This floor closes a robotic mower's electronics housing from below and carries its cutter. Datum: lawn under the drive axle; x aft, z up, mm.

- Housing rim at z=58. Half outline (−128,30),(−55,88),(60,88),(150,82),(222,65),(248,36), mirrored, corners R14. A groove 0.3–4.7 outside it, 4.5 deep, holds a Ø4 foam cord.
- Housing screws, Ø3.9: (−127.5,±44.4),(−69.1,±90.8),(54.2,±99),(152.5,±92.7),(254.1,±45.7).
- Cutter module, Ø75.4, bears upwards at z=103, axis x=125. Three screws on Ø61 at 30°, 150° and 270° from x. Its Ø42 motor passes through, loom on the +y side.
- Blades sweep radius 80 at z=20 to 45. The disc above, radius 64, reaches z=55; its Ø28 sleeve z=94, and a cross pin within radius 35 z=86.
- Feet must not reach the blades from the sides.
- An M12 vent needs a place.
- A stone pushes 170 N at z=23.
- Hose water, sun. 100,000 a year.

The cutter's seat lies 45 mm above the rim, so the floor rises into a dish that follows the disc, its sleeve and the module. I mould it in ASA with 3.5 mm walls, drawn straight up and down.

A tongue 1.7 mm high enters the housing's groove and squeezes the cord from 4 to 2.8 mm. A lip 5.5 mm deep under the rim stiffens it between screws, and low ribs inside stiffen the floor.

The stone acts 80 mm below the seat: 170 × 0.08 = 13.6 N m. Tipping about the module's edge, the worst screw sees about 170 N. The three bosses rise 15 mm behind the seat, with blind holes so that no water follows the thread.

On each side a fin reaches down to z=16, 4 mm below the lowest blades, and clears their tips by about 6 mm. The vent sits at the front, away from the dish, with a guard ring round it.

CAD program (FreeCAD, mm):

```python
"""Lower chassis."""

import math
import FreeCAD as App
import Part
from FreeCAD import Vector

CUTTER_X = 125
TUB = [(-128, 30), (-55, 88), (60, 88), (150, 82), (222, 65), (248, 36)]
TUB_CORNER = 14
RIM_Z = 58
FLANGE_W = 7.2
GROOVE = (0.3, 4.7)
RIM_SCREWS, LUG_OFFSET = [(0, 0.1), (0, 0.9), (1, 0.95), (3, 0.0), (4, 0.92)], 11  # which side of the outline, and how far along it
PILOT_39 = 3.1
CLEAR_39 = 4.4
FLOOR_WALL, VENT_X, VENT_D = 3.5, -85, 12
DISH = [(74, 54), (62, 72), (38, 88)]  # radius and height of the dish's underside
GUARD_EDGE, GUARD_OFFSET, GUARD_T = [(62, 49), (92, 16), (190, 16), (220, 49)], 3.6, 2.2  # the fins end 4 under the lowest cut
LOOM_NOTCH_AT, LOOM_NOTCH_D = 23, 14  # beside the motor's opening, for its loom
MOTOR_D = 42
CUTTER_FACE_Z = 103
MODULE_PCD = 61


def both(places):
    """Each place, and its mirror image on the other side of the mower."""
    return [(x, side * y) for x, y in places for side in (1, -1)]


def around(radius, count, first=0):
    return [(radius * math.cos(a), radius * math.sin(a)) for a in (math.radians(first + 360 * k / count) for k in range(count))]


def post(x, y, root, tip, d, draft=0.0):
    """A round post or hole that is d across at its tip and widens to its root."""
    base, axis, height = Vector(x, y, root), Vector(0, 0, tip - root), abs(tip - root)
    if draft:
        return Part.makeCone(d / 2 + height * math.tan(math.radians(draft)), d / 2, height, base, axis)
    return Part.makeCylinder(d / 2, height, base, axis)


def polygon(points):
    """A closed wire through the points."""
    return Part.makePolygon([Vector(*p) for p in points + points[:1]])


def rib(x0, x1, y0, y1, root, tip, draft=0.0):
    """A rib or slot of that plan at its tip, which thickens to its root."""
    more = abs(tip - root) * math.tan(math.radians(draft))
    (x0, x1), (y0, y1) = sorted((x0, x1)), sorted((y0, y1))
    low, high = [polygon([(x0 - m, y0 - m, z), (x1 + m, y0 - m, z), (x1 + m, y1 + m, z), (x0 - m, y1 + m, z)]) for z, m in ((root, more), (tip, 0))]
    return Part.makeLoft([low, high], True, True)


def turned(*profile):
    """A solid of revolution about z, from (radius, z) corners."""
    return Part.Face(polygon([(r, 0, z) for r, z in profile])).revolve(Vector(0, 0, 0), Vector(0, 0, 1), 360)


def side_cut(line, reach=260):
    """All that lies under a line of the side view."""
    corners = [*line, (line[-1][0], -40), (line[0][0], -40)]
    outline = polygon([(x, -reach, z) for x, z in corners])
    return Part.Face(outline).extrude(Vector(0, 2 * reach, 0))


def tub_plan(grow=0.0, z=RIM_Z):
    """The tub's outline with its rounded corners, grown by that much."""
    corners = [Vector(x, -y, z) for x, y in TUB] + [Vector(x, y, z) for x, y in TUB[::-1]]
    normals = []  # of the side that ends at each corner
    for k, corner in enumerate(corners):
        along = corner - corners[k - 1]
        normals.append(Vector(along.y, -along.x, 0).normalize())
    radius = TUB_CORNER + grow
    arcs = []
    for k, corner in enumerate(corners):
        n0, n1 = normals[k], normals[(k + 1) % len(corners)]
        centre = corner - (n0 + n1) * (TUB_CORNER / (1 + n0.dot(n1)))
        halfway = (n0 + n1).normalize()
        arcs.append((centre + n0 * radius, centre + halfway * radius, centre + n1 * radius))
    edges = []
    for k, arc in enumerate(arcs):
        edges.append(Part.Arc(*arc).toShape())
        edges.append(Part.LineSegment(arc[2], arcs[(k + 1) % len(arcs)][0]).toShape())
    return Part.Wire(edges)


def tub_block(grow, z, height, taper=0.0):
    """A block of the tub's plan from z up, or down if height is negative, which narrows by the taper."""
    less = abs(height) * math.tan(math.radians(taper))
    return Part.makeLoft([tub_plan(grow, z), tub_plan(grow - less, z + height)], True, True)


def beside_tub(side, share, distance):
    a, b = Vector(*TUB[side], 0), Vector(*TUB[side + 1], 0)
    p = a + (b - a) * share + Vector(a.y - b.y, b.x - a.x, 0).normalize() * distance
    return round(p.x, 1), round(p.y, 1)


LUGS = both([beside_tub(side, share, LUG_OFFSET) for side, share in RIM_SCREWS])
MODULE_SCREWS = around(MODULE_PCD / 2, 3, 30)
MOTOR_OPENING = [(0, MOTOR_D + 2), (LOOM_NOTCH_AT, LOOM_NOTCH_D)]


def ears(root, tip, places, radius):
    """Flat ears that tie things beside the rim to it."""
    shapes = []
    rim = tub_plan(1)
    for x, y in places:
        near = rim.distToShape(Part.Vertex(x, y, RIM_Z))[1][0][0]
        near, end = Vector(near.x, near.y, root), Vector(x, y, root)
        out = (end - near).normalize() * radius
        across = Vector(-out.y, out.x, 0)
        outline = Part.Wire([
            Part.LineSegment(near - across, end - across).toShape(),
            Part.Arc(end - across, end + out, end + across).toShape(),
            Part.LineSegment(end + across, near + across).toShape(),
            Part.LineSegment(near + across, near - across).toShape(),
        ])
        shapes.append(Part.Face(outline).extrude(Vector(0, 0, tip - root)))
    return shapes


def dish_form(inset):
    """The hollow over the cutting disc, with the seat of the cutting module, or the form that lies so far above it."""
    (r0, z0), (r1, z1), (r2, z2) = DISH
    seat = CUTTER_FACE_Z + inset
    form = turned((0, z0 - 1), (r0 + 0.7 + 1.2 * inset, z0 - 1), (r1 + 0.7 * inset, z1 + 0.75 * inset), (r2 + inset + 0.3, z2 + 0.55 * inset), (r2 + inset, seat), (0, seat))
    return form.translated(Vector(CUTTER_X, 0, 0))


def blade_guards():
    """A fin on each side of the disc"""
    under, lowest = RIM_Z - FLOOR_WALL, min(z for _, z in GUARD_EDGE)
    fins = tub_block(GUARD_OFFSET + GUARD_T / 2, lowest, under - lowest, -0.6)
    fins = fins.cut(tub_block(GUARD_OFFSET - GUARD_T / 2, lowest, under - lowest, 0.6))
    return fins.cut(side_cut([(-300, RIM_Z), (GUARD_EDGE[0][0] - 8, RIM_Z), *GUARD_EDGE, (GUARD_EDGE[-1][0] + 8, RIM_Z), (300, RIM_Z)]))


under, middle, seat = RIM_Z - FLOOR_WALL, sum(GROOVE) / 2, CUTTER_FACE_Z
floor = tub_block(FLANGE_W, RIM_Z, -FLOOR_WALL, 1)
floor = floor.multiFuse(ears(RIM_Z - 3, RIM_Z, LUGS, 7)).removeSplitter()
# the tongue that presses the sealing cord, and a stiffening lip underneath
tongue = tub_block(middle + 1.1, RIM_Z, 1.7).cut(tub_block(middle - 1.1, RIM_Z, 1.7))
lip = tub_block(3.5, under, -5.5, 1.5).cut(tub_block(1, under, -5.5, -1.5))
floor = floor.fuse(tongue).removeSplitter()
floor = floor.fuse(lip).removeSplitter()
floor = floor.fuse(blade_guards()).removeSplitter()
below = Part.makeBox(200, 200, 60, Vector(CUTTER_X - 100, -100, under + 1 - 60))
floor = floor.multiFuse([dish_form(FLOOR_WALL).cut(below)] + [post(CUTTER_X + x, y, seat + 1, seat + 15, 7.8, 1) for x, y in MODULE_SCREWS]).removeSplitter()
ribs = [rib(x, 66, y - 1, y + 1, RIM_Z - 1, RIM_Z + 9, 1) for x, y in both([(-112, 25), (-78, 52)])]
ribs += [rib(x - 1, x + 1, -y, y, RIM_Z - 1, RIM_Z + 9, 1) for x, y in ((-68, 66), (-36, 78), (-4, 78), (28, 78))]
floor = floor.multiFuse(ribs).removeSplitter()
floor = floor.cut(dish_form(0))
# a ring guards the vent
ring = turned((15, under - 5.5), (17, under - 5.5), (17.2, under + 1), (14.8, under + 1))
floor = floor.fuse(ring.translated(Vector(VENT_X, 0, 0))).removeSplitter()
holes = [post(x, y, under - 1, RIM_Z + 1, CLEAR_39) for x, y in LUGS] + [post(VENT_X, 0, under - 1, RIM_Z + 1, VENT_D + 0.2)]
holes += [post(VENT_X, 0, under, under + 1.2, VENT_D + 4, 1)]  # seat for an O-ring 12 x 1.5
holes += [post(CUTTER_X + x, y, seat, seat + 12.5, PILOT_39 - 0.15, 0.5) for x, y in MODULE_SCREWS] + [post(CUTTER_X, y, seat - 1, seat + 5, d, 1) for y, d in MOTOR_OPENING]
floor = floor.cut(holes).removeSplitter()

result = floor
Part.show(result)
```
